- A die spring presses a robot's wheel suspension down. This part passes its force to a swinging arm.
- Datum: the spring's axis, and the arm's flat underside.
- The arm is a plate 12 thick, centred on the axis sideways. It ends 26 ahead of the axis and runs on forward for over 100.
- Spring: 40 outside, 20 inside; up to 3,330 N. It must not wander.
- A 16 mm bolt runs through the spring and stays upright while the arm swings up 3.2 degrees from level, its lowest place, about a pivot 170 ahead of the axis and 27 above the arm's underside.
- Room: a floor plate 16 below the arm's underside, a wall 27 to the outboard side, and a wheel whose front lies 25 behind the axis, from 18 inboard.
- Dusty, indoors. 400 a year.

The spring stands beyond the arm's end, so this part is a short cantilever. At the arm's end it bends by 3,330 x 26 = 86,600 N mm. A section 46 x 12 mm has a modulus of 1,104 mm³, which gives 78 MPa, low for S355 under repeated load. Being 12 mm thick, it also leaves 4 mm to the floor plate.

It is laser-cut from plate and welded under the arm, which it overlaps by 64 mm. The end round the spring is a 23 mm radius, which keeps it off the wall and the wheel.

A pocket 40.5 mm wide and 3 deep, milled into the top, holds the spring in place. Its rim has a 0.5 mm chamfer to lead the spring in. The hole for the bolt is 22 mm, 3 mm clear all round, because the seat tilts with the arm and the bolt doesn't.

CAD program (CadQuery, mm):

```python
"""Spring seat. Welded under the swinging arm; the spring stands in its pocket, at the origin."""

import cadquery as cq

LEAD_IN = 0.5
SWING_T = 12
SPRING_D = 40
SPRING_PLAY = 0.5
SPRING_SEAT = (90, 46)
SPRING_POCKET = 3
SPRING_WAY = 22

long, wide = SPRING_SEAT

result = (
    cq.Workplane("XY")
    .moveTo(-long, -wide / 2)
    .lineTo(0, -wide / 2)
    .threePointArc((wide / 2, 0), (0, wide / 2))
    .lineTo(-long, wide / 2)
    .close()
    .extrude(-SWING_T)
    .faces(">Z")
    .workplane(origin=(0, 0, 0))
    .cboreHole(SPRING_WAY, SPRING_D + SPRING_PLAY, SPRING_POCKET)
    .faces(">Z")
    .edges(cq.selectors.RadiusNthSelector(0))
    .chamfer(LEAD_IN)
)
```
